Each axis of a microplate stage is pulled by an endless toothed belt. This part ties the moving plate above to one straight run of that belt.

Sizes are from the moving plate's underside downward, and sideways from the centreline of the belt loop.

- Belt: 6 mm wide, 2 mm round teeth, lying on edge from 4 to 10 mm down. Its toothed face looks inward, 6.1 mm from the centreline; its back is at 6.75 mm.
- The other run, at 6.1 mm on the far side, must pass freely.
- A fixed plate lies 13 mm down.
- Two M3 screws come through the moving plate, 14 mm from the centreline and 20 mm apart along the belt. They reach 8 mm below it.
- A loose steel shoe, 24 x 6 x 2 mm, is available to spread pressure on the belt's back.
- Pull: up to 41 N either way, without slip.
- The belt is already on its pulleys when this part is fitted.
- Two per instrument: 800 a year.

An endless belt cannot be threaded through a hole, so the clamp has a slot open at the bottom and drops over the belt from above. Small grooves and cross threads in a compact block suit milling from 6061-T6. It is anodised black.

The block is 28 x 16 x 10.5 mm and clears the fixed plate by 2.5 mm. The slot is 3 mm wide: belt and shoe together take 2.65 mm, which leaves 0.35 mm to slide the shoe in.

The pull goes through teeth, not friction. Thirteen grooves, 1.2 mm in diameter at 2 mm pitch, are cut into the slot's inner wall, so each tooth carries about 41/13 = 3.2 N. An M3 set screw at the middle of the belt's width presses the shoe, which keeps the teeth in their grooves over 24 mm.

The two M3 mounting threads lie outside the slot, with 3.4 mm of metal between. The block ends 2.5 mm short of the centreline, well away from the returning run.

CAD program (OpenSCAD, mm):

```openscad
// Belt clamp. A shoe and set screw keep the belt's teeth in the grooves.
// z runs up from the fixed plate; the moving plate's underside is at z = 13.
// y = 0 is the centreline of the belt loop.

$fn = 96;

RAIL_H = 13;
PULLEY_R = 6.1;
BELT_SLOT = 7;
TOOTH_D = 1.2;
IDLER_WASHER = 1;

BELT_Z = IDLER_WASHER + 5;
CLAMP_LOW = BELT_Z - BELT_SLOT / 2;

eps = 0.01;


// A hole up along z from the origin, open at its start.
module drill(d, depth = 10) {
    translate([0, 0, -eps])
        cylinder(d = d, h = depth + eps);
}

module cuboid(x0, x1, y0, y1, z0, z1) {
    translate([x0, y0, z0])
        cube([x1 - x0, y1 - y0, z1 - z0]);
}

module rectangle_rounded(width, height, r) {
    offset(r = r)
        square([width - 2 * r, height - 2 * r], center = true);
}

module clamp() {
    difference() {
        translate([0, -10.5, CLAMP_LOW])
            linear_extrude(RAIL_H - CLAMP_LOW)
                rectangle_rounded(28, 16, 1);

        // belt slot
        cuboid(-15, 15, -PULLEY_R - 3, -PULLEY_R, 0, CLAMP_LOW + BELT_SLOT);

        // belt grooves
        for (x = [-12:2:12])
            translate([x, 0.2 - PULLEY_R, CLAMP_LOW])
                drill(TOOTH_D, BELT_SLOT);

        // mounting screws
        for (x = [-10, 10])
            translate([x, -14, RAIL_H])
                rotate([180, 0, 0])
                    drill(3, 12);

        // set screw
        translate([0, -18.5, BELT_Z])
            rotate([-90, 0, 0])
                drill(3, 11);
    }
}

clamp();
```
